Datum: the rim of a drive housing's open top, at the middle of its front edge; mm.
- Closes the opening and carries all outside connectors; IP54.
- Rim: 76 wide, 124 long with a bowed rear, 3.8 across its wall, inner corners of radius 3. A 1.5 foam gasket is squeezed to 1.
- M4 threads in the housing: one 3.5 ahead of the datum, on a face 3.5 above the rim; two at ±15, 114 back, at rim level.
- Power connector: two M3 screws at ±15, 67 back. Its leads drop between them.
- Four M12 receptacles with M16 x 1.5 threads, at ±24.5, 15.5 and 83 back, tightened by a socket 18 across.
- One M4 earth screw from beneath.
- The top may lie 27 above the rim.
- Fitters' hand forces. 2,000 a year.

Bosses, pegs and sunk seats all face up or down, so a die that opens vertically forms them without slides. I cast it in A380 and machine only threads and the earth seat.

The top is 3.5 mm thick and 12 mm above the rim, which leaves room for leads under the 6 mm receptacle threads. The rear pair sits 3 mm lower, in scallops 19.8 mm wide that run out through the sides, so the 18 mm socket can enter.

Four pegs, 5.5 mm thick, drop into the corners of the rim and place the deck before any screw is in. Two bosses at the rear and a tongue at the front rest on the housing and hold the gasket at 1 mm.

The rear screws pass through a sealed wall, so each takes a sealing ring under its head. The power connector's M3 threads are blind, with bosses beneath, so no water follows those screws inside.

The model, in build123d:

```python
"""Connector deck. The origin lies 95 below the datum on the housing's rim; Y points to the rear and Z up."""

import functools
import math
from build123d import *

OVERALL_L = 275  # from the motor's mounting face to the rear of the drive housing
CLEARANCE = {3: 3.4, 4: 4.5, 5: 5.5}
COUNTERBORE_D = 8
BODY_END = 140
SHIELD_T = 6
SPOT_D, SPOT_DEPTH = 9, 0.3  # each earth screw has a machined seat that is masked from the paint
GASKET_GAP = 1
DRIVE_Y = BODY_END + SHIELD_T + GASKET_GAP
DRIVE_L = OVERALL_L - DRIVE_Y
BARREL_X, BARREL_Z, BARREL_R = 41, 64, 170  # the sides are one arc, widest at this height
OUTER_DRAFT = 0.55
SEAT_Z = 95
BROW_Z1 = 98.5
BOW_R, BOW_Z, BOW_CROWN_R = 53, 56, 215  # the rear is bowed in plan and in side view
BOW_Y = DRIVE_L - BOW_R
REAR_WALL_Y = 103
RIM_W, BOSS_D = 3.8, 7
DECK_Z0, DECK_Z1, DECK_T = SEAT_Z + GASKET_GAP, 107, 3.5
DECK_FRONT, DECK_CORNER, DECK_CROWN = 4.5, 88, 95  # outline of the flat top
TONGUE_L, TONGUE_TIP_W, TONGUE_ROOT_W = 9.5, 23, 33
TONGUE_SCREW_Y, TONGUE_SEAT_Z = -3.5, 101.3
DECK_SCREW_X, DECK_SCREW_Y, DECK_SEAT_Z = 15, 114, 98.5
PORT_X, PORT_THREAD, PORT_THREAD_L = 24.5, 16, 6  # M12 receptacles to IEC 61076-2-101, M16 x 1.5 seats
PORT_ROWS, SCALLOP_W = ((15.5, DECK_Z1), (83, DECK_Z1 - 3)), 19.8  # as (station, seat)
PEG_D, PEG_L = 5.5, 3.5  # four pegs pilot the deck in the corners of the housing's rim
HOOD_Y, HOOD_SCREW_X, HOOD_HOLE_D = 67, 15, 18  # size 3A housing, screws 30 apart
HOOD_THREAD_L, UNDER_BOSS_Z = 6, 97.3  # blind, so that no water follows the screws
DECK_BOND, DECK_BOND_Z, DECK_BOND_THREAD_L = (11.5, 36), 95, 7.8
tan = lambda degrees: math.tan(math.radians(degrees))
PORTS = [(x, y, z) for y, z in PORT_ROWS for x in (-PORT_X, PORT_X)]
DECK_SCREWS = [(0, TONGUE_SCREW_Y, TONGUE_SEAT_Z), *[(i * DECK_SCREW_X, DECK_SCREW_Y, DECK_SEAT_Z) for i in (-1, 1)]]


def turned(points):
    """A body of revolution about Z from its half section, as (diameter, z)."""
    with BuildPart() as body:
        with BuildSketch(Plane.XZ):
            Polygon(*[(d / 2, z) for d, z in points], align=None)
        revolve(axis=Axis.Z)
    return body.part


def pin(at, way, d, length, draft=0.0):
    """A boss, core pin or hole from a point along a direction; it narrows by the draft."""
    plane = Plane(at, z_dir=way)
    return Solid.make_cone(d / 2, d / 2 - length * tan(draft), length, plane) if draft else Solid.make_cylinder(d / 2, length, plane)


def tapped(at, way, d, pitch, length):
    """A blind thread, with the tap drill three pitches deeper and its point."""
    core, deep = d - pitch, length + 3 * pitch
    return Plane(at, z_dir=way) * turned([(0, 0), (d, 0), (d, length), (core, length), (core, deep), (0, deep + core / 2 / tan(70))])


def side(z, inset=0.0):
    """Half the width of the barrel at a height."""
    return BARREL_X - BARREL_R + math.sqrt((BARREL_R - inset) ** 2 - (z - BARREL_Z) ** 2)


def bow(z):
    """Radius of the bowed rear in plan, at a height."""
    return BOW_R - BOW_CROWN_R + math.sqrt(BOW_CROWN_R**2 - (z - BOW_Z) ** 2)


def plan(z, inset, front, corner=None, crown=None, radius=2.0, level=None):
    """Outline of the drive seen from above: straight front, drafted sides and bowed rear."""
    half = lambda y: side(level or z) - inset - y * tan(OUTER_DRAFT)
    r = bow(level or z) - inset
    corner = corner or BOW_Y + math.sqrt(r**2 - half(REAR_WALL_Y) ** 2)
    with BuildSketch(Plane.XY.offset(z)) as outline:
        with BuildLine():
            Polyline((-half(corner), corner), (-half(front), front), (half(front), front), (half(corner), corner))
            ThreePointArc((half(corner), corner), (0, crown or BOW_Y + r), (-half(corner), corner))
        make_face()
        fillet(outline.vertices(), radius)
    return outline.sketch


def deck_tongue():
    with BuildPart() as tongue:
        tip, root = TONGUE_TIP_W / 2, TONGUE_ROOT_W / 2
        with BuildSketch(Plane.XY.offset(BROW_Z1)) as foot:
            Polygon((-tip, -TONGUE_L), (tip, -TONGUE_L), (root, 1), (root, 6), (-root, 6), (-root, 1), align=None)
            fillet(foot.vertices().group_by(Axis.Y)[0], 2.5)
        extrude(amount=DECK_Z1 - BROW_Z1, taper=4)
        with BuildSketch(Plane.YZ) as profile:
            with BuildLine():
                crest = TangentArc((DECK_FRONT, DECK_Z1), (-TONGUE_L - 0.5, BROW_Z1 + 2), tangent=(-1, 0))
                Polyline(crest @ 1, (-TONGUE_L - 0.5, BROW_Z1), (7, BROW_Z1), (7, DECK_Z1), crest @ 0)
            make_face()
        extrude(profile.sketch, TONGUE_ROOT_W, both=True, mode=Mode.INTERSECT)
    return tongue.part


def round_rear_ports(z, width):
    """Outlines that run from the rear receptacles out through the deck's sides."""
    with BuildSketch(Plane.XY.offset(z)) as outlines:
        with Locations(*[(2 * x, y) for x, y, _ in PORTS[2:]]):
            SlotCenterToCenter(2 * PORT_X, width)
    return outlines.sketch


def deck_pegs():
    """Where they stand: in the middle of each rounded corner of the housing's rim."""
    rim = plan(SEAT_Z, RIM_W, RIM_W, radius=3)
    return [tuple(edge.arc_center)[:2] for edge in rim.edges().filter_by(GeomType.CIRCLE) if edge.radius < 4]


def deck_room():
    """The hollow under the deck, less the bosses of the ports and screws."""
    ceiling, up = DECK_Z1 - DECK_T, (0, 0, 1)
    with BuildPart() as room:
        loft([plan(DECK_Z0, RIM_W - 0.3, RIM_W, radius=3), plan(ceiling, 3, DECK_FRONT + 2, DECK_CORNER - 1, DECK_CROWN - 0.5, radius=3)], ruled=True)
        add([pin((x, y, z - PORT_THREAD_L), up, PORT_THREAD + 5, 4, -5) for x, y, z in PORTS[:2]], mode=Mode.SUBTRACT)
        extrude(round_rear_ports(PORTS[2][2] - PORT_THREAD_L, SCALLOP_W + 3), PORT_THREAD_L, dir=up, taper=-5, mode=Mode.SUBTRACT)
        add([pin((i * HOOD_SCREW_X, HOOD_Y, UNDER_BOSS_Z), up, BOSS_D - 0.6, 7, -3) for i in (-1, 1)], mode=Mode.SUBTRACT)
        add([pin((x, y, DECK_Z0), up, PEG_D + 3, 8, -3) for x, y in deck_pegs()], mode=Mode.SUBTRACT)
        add([pin((x, y, z - PORT_THREAD_L), (0, 0, -1), PORT_THREAD + 0.2, z - PORT_THREAD_L - DECK_Z0, -1.5) for x, y, z in PORTS[:2]])  # room for the tap
    return room.part


@functools.cache
def deck_casting():
    up = (0, 0, 1)
    with BuildPart() as deck:
        loft([plan(DECK_Z0, 0, 0.4), plan(BROW_Z1, 0, 0.4), plan(DECK_Z1 - 0.6, 0, DECK_FRONT - 0.8, DECK_CORNER + 1.3, DECK_CROWN + 2.5),
              plan(DECK_Z1, 0.6, DECK_FRONT, DECK_CORNER, DECK_CROWN)], ruled=True)
        add(deck_tongue())
        add(deck_room(), mode=Mode.SUBTRACT)
        add([Pos(x, y, DECK_Z0 - PEG_L) * turned([(0, 0), (PEG_D - 1.4, 0), (PEG_D - 0.15, 1), (PEG_D, PEG_L), (0, PEG_L)]) for x, y in deck_pegs()])
        add(pin((*DECK_BOND, DECK_BOND_Z), up, SPOT_D - 0.6, DECK_Z1 - DECK_BOND_Z - 2, -2))
        extrude(round_rear_ports(PORTS[2][2], SCALLOP_W), 4, dir=up, taper=-6, mode=Mode.SUBTRACT)
        add([pin((i * DECK_SCREW_X, DECK_SCREW_Y, SEAT_Z), up, 9, 5, -4) for i in (-1, 1)])  # they limit the gasket's squeeze
        add([pin(seat, up, COUNTERBORE_D - 0.4, 9, -3) for seat in DECK_SCREWS], mode=Mode.SUBTRACT)
        add([pin(seat, (0, 0, -1), CLEARANCE[4] + 0.3, 3.6, 3) for seat in DECK_SCREWS], mode=Mode.SUBTRACT)
        add(pin((0, HOOD_Y, DECK_Z1), (0, 0, -1), HOOD_HOLE_D, DECK_T + 1, -5), mode=Mode.SUBTRACT)
    return deck.part


@functools.cache
def make_connector_deck():
    down = (0, 0, -1)
    with BuildPart() as deck:
        add(deck_casting())
        add([pin(seat, down, PORT_THREAD, PORT_THREAD_L) for seat in PORTS], mode=Mode.SUBTRACT)
        add([tapped((i * HOOD_SCREW_X, HOOD_Y, DECK_Z1), down, 3, 0.5, HOOD_THREAD_L) for i in (-1, 1)], mode=Mode.SUBTRACT)
        add(pin((*DECK_BOND, DECK_BOND_Z + SPOT_DEPTH), down, SPOT_D, 1), mode=Mode.SUBTRACT)
        add(tapped((*DECK_BOND, DECK_BOND_Z + SPOT_DEPTH), (0, 0, 1), 4, 0.7, DECK_BOND_THREAD_L), mode=Mode.SUBTRACT)
    return deck.part


result = make_connector_deck()
```
